A bundle of thirteen cables, about 38 mm across, passes up through a fixed steel sleeve in a robot's base and twists by ±167° as the robot turns. Something must keep the cables from rubbing on the steel. From the sleeve's lower end, its bore of 50.25 mm runs straight for 164 mm to its upper end. A turning rubber grommet lies 1 mm above that end, so nothing may stand out there; below the sleeve there is free room. The place is dry, and the only load is the cables' light rubbing. We build 300 robots a year with one such sleeve each.

This is a wear surface with hardly any load, so a plain plastic tube will do. PA6 slides well against cable jackets and is sold as tube, which leaves only sawing and a tumble to round the edges. A moulded bush would need a tool for 300 pieces a year.

The outside is 50 mm, which leaves 0.125 mm a side for glue in the sleeve. A 2 mm wall gives a 46 mm bore, so the 38 mm bundle has 4 mm of room all round and can shift as it twists.

The length is 168 mm. Set flush at the top to clear the grommet, the tube stands 4 mm out of the sleeve's lower end, so the cables bend over nylon there and never over the steel edge.

CAD program (CadQuery, mm):

```python
"""J1 liner. Keeps the twisting cables off the steel. z = 0 is its lower end, 4 mm below the sleeve's."""

import cadquery as cq

DECK = 341
J1_LINER = (50, 46)
J1_SLEEVE_TOP = 499


def washer(d, hole, thickness):
    return cq.Workplane("XY").circle(d / 2).circle(hole / 2).extrude(thickness)


J1_LINER_LENGTH = J1_SLEEVE_TOP - DECK + 10

result = washer(*J1_LINER, J1_LINER_LENGTH)
```
